This piece ties the two sides of a welding positioner's base together at the front, below the tilting cradle. Heights are from the floor, and the tilt axis is at 792 mm.

The two outer side plates stand 880 mm apart inside. Within them, the legs are 710 mm apart and 135 mm high. A cross bar between the legs ends at 125 mm. The front of the base follows a line 61 mm from the tilt axis, leaning forward 30 degrees from vertical. Strips close both hollow cheeks along that line down to a height of 352 mm; below that they are still open. Toothed sectors of 435 mm radius sweep about the axis above.

Behind it, two upright webs are welded on, 580 mm apart inside. Between them a gusset, which also stands on the base's shelf, brings a push of up to 11.7 kN nearly square to the line. Expect spatter and dust. We build 120 bases a year, with one in each.

One plate can do two jobs here: tie the sides and close the open cheek fronts. So it runs the full 880 mm between the outer side plates, over a height of 251 mm along the slope. Its top edge stays about 40 mm clear of the sectors' teeth.

Below the leg tops it has to narrow. A tongue 710 mm wide and 11.5 mm deep drops between the legs to the cross bar, so the corner can be welded along its whole width.

The thickness is 10 mm. Suppose the shelf took none of the 11.7 kN, and the plate carried it over its full height as a beam clamped at the webs. The moment would be 11.7 × 0.58 / 8 = 0.85 kN m, or about 200 MPa. S235 still holds, and in fact the shelf shares the load.

The stepped outline is laser-cut, with no holes or folds, and painted after welding.

The model, in FreeCAD:

```python
"""Front plate. Runs out to the side plates above the legs, and down between them to the cross bar.

Drawn flat: Y runs up the slope from the height of the leg tops, and Z forward from the back face.
"""

import math
import FreeCAD as App
import Part
from FreeCAD import Vector


def polar(radius, angle):
    return Vector(radius * math.cos(math.radians(angle)), radius * math.sin(math.radians(angle)), 0)


AXIS_Z = 792
HALF_WIDTH, PLATE = 450, 10
UNDERCUT = 30
FRONT_OFFSET = 61
LEG_WIDTH = 95
LEG_HEIGHT = 120
PAD_T = 15
LEDGE_Z = 352
LEG_Y = HALF_WIDTH - LEG_WIDTH
LEG_TOP = PAD_T + LEG_HEIGHT
SHELF_Z = LEG_TOP - PLATE
FRONT_OUT = polar(1, -UNDERCUT)


def on_line(normal, offset, z):
    """The point at height z of a sloping face that lies offset from the tilt axis."""
    return Vector((offset - normal.y * (z - AXIS_Z)) / normal.x, z, 0)


ROOT = on_line(FRONT_OUT, FRONT_OFFSET, LEG_TOP)
CREASE = on_line(FRONT_OUT, FRONT_OFFSET, SHELF_Z)
LEDGE = on_line(FRONT_OUT, FRONT_OFFSET, LEDGE_Z)

rise = (LEDGE - ROOT).Length
drop = (ROOT - CREASE).Length

upper = Part.makeBox(2 * (HALF_WIDTH - PLATE), rise, PLATE, Vector(-(HALF_WIDTH - PLATE), 0, 0))
lower = Part.makeBox(2 * LEG_Y, drop, PLATE, Vector(-LEG_Y, -drop, 0))
plate = upper.fuse(lower).removeSplitter()

result = plate
Part.show(result)
```
